All distances are from the ball plane.
- The stationary ring of a ball bearing that aligns itself in its housing.
- Housing: spherical seat of 109.99 mm, centred in the ball plane. A grease groove in it lies 5 to 9 mm to one side; it must feed the bearing at 1.5° of tilt and stay covered at 5°.
- Balls: eight of 19.05 mm on an 80 mm pitch circle.
- Seals, one each side: they rest on a face at 12 mm. Their body is 96.6 mm in diameter, with a rubber bead of 98.6 mm at 13.1 to 13.6 mm. They snap in and stay.
- Flingers: 97 mm rims turning at 15.4 to 16 mm.
- A 3 x 6 mm spring pin, 8.5 mm to the side away from the groove, its tip at a radius of 56.5 mm. It stands in a 38 mm wide slot in the housing's seat, so that the ring can tilt but not spin. The slot's middle is 90° from the top of the housing, the pin 84°.
- Load: 38 kN radial at standstill; 9.5 kN thrust either way.
- 20,000 a year.

Rolling contact calls for hard, clean steel, so this is 100Cr6, turned from tube, drilled, hardened through, ground on the sphere and in the race, and last honed in the race. The race radius is 9.9 mm, 52% of the ball. Shoulders 3.8 mm high take thrust both ways, and 5.5 mm of steel remains behind the race.

The ring is 32 mm wide. At 5° of tilt its edge still covers the housing's groove by 1.2 mm.

Two 2 mm grease holes start 7 mm from the ball plane, opposite the groove, and slant to 10 mm. They come out between the race's edge at 7.8 mm and the seal at 12 mm.

Each seal's bead sits in a 97.8 mm groove, squeezed 0.4 mm a side. The recess outside it is 97 mm, which keeps the bead in, and opens at 30° to 98.6 mm so that the bead can be pressed past. That opening also clears the flinger's rim.

The part in build123d (millimetres):

```python
"""Outer ring, lying about z with the ball plane at z = 0. In the housing x points up, and the grease groove is on the +z side."""

from math import radians, tan
from build123d import *

groove_offset = 7
outer_width, outer_chamfer, seal_recess = 32, 1.2, 97
sphere = 110  # JIS B 1558 spherical outside
pin = 3
pin_length = 6
pin_tip = 56.5
pin_offset, pin_angle = 8.5, 84  # off the slot's middle, so that it stays in the slot as the insert is swung in
ball = 19.05
pitch_circle = 80
race_radius, radial_play, outer_bore = 9.9, 0.03, 91.4
seal_shoulder, seal_groove, seal_groove_width, groove_corner = 12, 97.8, 2, 0.4
seal_lead = 30  # the recess opens at this angle to the size of the seal's bead
grease_hole, grease_exit, grease_angles = 2, 10.1, (-35, 35)  # in the unloaded upper half, slanting from the groove to between race and seal; open to 2 degrees of tilt
bead_squeeze = 0.4
pitch_radius = pitch_circle / 2
outer_arc = pitch_radius + ball / 2 + radial_play / 4 - race_radius
bead_radius = seal_groove / 2 + bead_squeeze
lead_length = (bead_radius - seal_recess / 2) / tan(radians(seal_lead))
ON_BASE = (Align.CENTER, Align.CENTER, Align.MIN)
pin_place = Rot(0, 0, pin_angle) * Location((pin_tip - pin_length, 0, -pin_offset), (0, 90, 0))
grease_inlet, grease_outlet = Vector(sphere / 2, 0, groove_offset), Vector(outer_bore / 2, 0, grease_exit)
grease_places = [Rot(0, 0, angle) * Plane(grease_inlet, z_dir=grease_inlet - grease_outlet).location for angle in grease_angles]

with BuildPart() as ring:
    with BuildSketch(Plane.XZ) as section:
        Circle(sphere / 2)
        with Locations((outer_bore / 2, 0)):
            Rectangle(sphere, outer_width, align=(Align.MIN, Align.CENTER), mode=Mode.INTERSECT)
        chamfer([v for v in section.vertices() if v.X > seal_groove / 2 and abs(v.Y) > 1], outer_chamfer)
        with Locations((outer_arc, 0)):
            Circle(race_radius, mode=Mode.SUBTRACT)
        with GridLocations(0, seal_shoulder + outer_width / 2, 1, 2):
            Rectangle(seal_recess, outer_width / 2 - seal_shoulder, mode=Mode.SUBTRACT)
        with GridLocations(0, 2 * seal_shoulder + seal_groove_width, 1, 2):
            RectangleRounded(seal_groove, seal_groove_width, groove_corner, mode=Mode.SUBTRACT)
    revolve(axis=Axis.Z)
    with Locations(*[Rot(turn, 0, 0) * Pos(0, 0, outer_width / 2 - lead_length) for turn in (0, 180)]):
        Cone(seal_recess / 2, bead_radius, lead_length, align=ON_BASE, mode=Mode.SUBTRACT)
    with Locations(*grease_places):
        Hole(grease_hole / 2, sphere / 2 - pitch_radius)
    with Locations(pin_place):
        Cylinder(pin / 2, pin_length, align=ON_BASE, mode=Mode.SUBTRACT)

result = ring.part
```
